The cargo box of a vehicle stands on its frame and is loaded from behind. This part closes the box's floor frame at the rear, under the doors.

1. It joins the two side rails, tubes of 50 × 50 mm whose outer faces are 2200 mm apart. Their rear ends are mitred at 45°, with the long side outward.
2. It fills the height from the frame's top to the deck, 50 mm, and its top must be level to roll over.
3. Brackets support it from below at 250 and 700 mm to each side of the centre.
4. A ramp's lip may set a whole pallet and its truck on it: 7 kN between two brackets.
5. Two door-lock keepers are screwed to its rear face, each with two M5 screws. They sit 168 and 190 mm to each side of the centre, 23 mm above the underside.
6. No nut can be reached inside. It must keep water out.

30 a year.

The longest span between brackets is 500 mm. With 7 kN in its middle the sill bends with 0.88 kN m. A 50 × 50 mm tube with a 5 mm wall has a section modulus of about 11.5 cm³, so the stress is 76 MPa, and S235 is enough.

The wall has a second task. The keepers' screws have no nuts, so they need thread in the tube itself, and 5 mm gives an M5 screw six turns. The four holes are drilled and tapped in the rear face only. They go through the wall, so the keepers' screws are put in with thread sealant, or water would collect in the tube.

Both ends are mitred at 45° with the long side, 2200 mm, at the rear. The corners then close without open tube ends, where water would stand, and the rear face runs through unbroken for the doors.

The outside matches the side rails, so the frame lies flat and the top comes level with the deck. The sill is sawn, drilled and tapped, then welded into the box and painted with it.

The model, in CadQuery:

```python
"""Rear sill, drawn upside down: its underside is z = 0, its top z = -50, and +y is the rear."""

import cadquery as cq


def grid(xs, ys):
    return [(x, y) for x in xs for y in ys]


def both(size):
    return -size, size


HALF_W = 1100
DECK_Z = 905
RAIL = (100, 100, 5, 8)
POST = (50, 50, 3, 4)
BOW = (50, 40, 3, 4)
TUBE = POST[0]
HEAVY_POST = (*POST[:2], 5, 7)  # where screws go into the wall
INNER_Y = HALF_W - RAIL[1]
BOX_TOP = 2715
WALL_LOW = DECK_Z + TUBE
WALL_HIGH = BOX_TOP - BOW[1]
WALL_H = WALL_HIGH - WALL_LOW
REAR_DOOR = (INNER_Y, WALL_H)
BAR_X = 380
BAR_END = WALL_H / 2 + 27
BAR_KEEPER_SCREWS = grid((-70, -48), [0])


def box_tube(section, length):
    """Along x, with its outer face on z = 0. Both ends are mitred, and +y is the long side."""
    w, h, wall, r = section
    outer = cq.Workplane("XY").box(length, w, h).edges("|X").fillet(r)
    inner = cq.Workplane("XY").box(length, w - 2 * wall, h - 2 * wall).edges("|X").fillet(r - wall)
    long, short = length / 2 + w / 2, length / 2 - 3 * w / 2
    mitres = (
        cq.Workplane("XY")
        .polyline([(-short, -w), (short, -w), (long, w), (-long, w)])
        .close()
        .extrude(h, both=True)
    )
    return outer.cut(inner).intersect(mitres).translate((0, 0, -h / 2))


section = HEAVY_POST

side = cq.Plane(origin=(0, section[0] / 2, 0), xDir=(1, 0, 0), normal=(0, 1, 0))
low = TUBE - BAR_END + WALL_H / 2
holes = (
    cq.Workplane(side)
    .pushPoints([(y, low) for x, _ in BAR_KEEPER_SCREWS for y in both(REAR_DOOR[0] / 2 - BAR_X - x)])
    .circle(5 / 2)
    .extrude(-section[2])
)
rail = box_tube(section, 2 * HALF_W).cut(holes)

result = rail
```
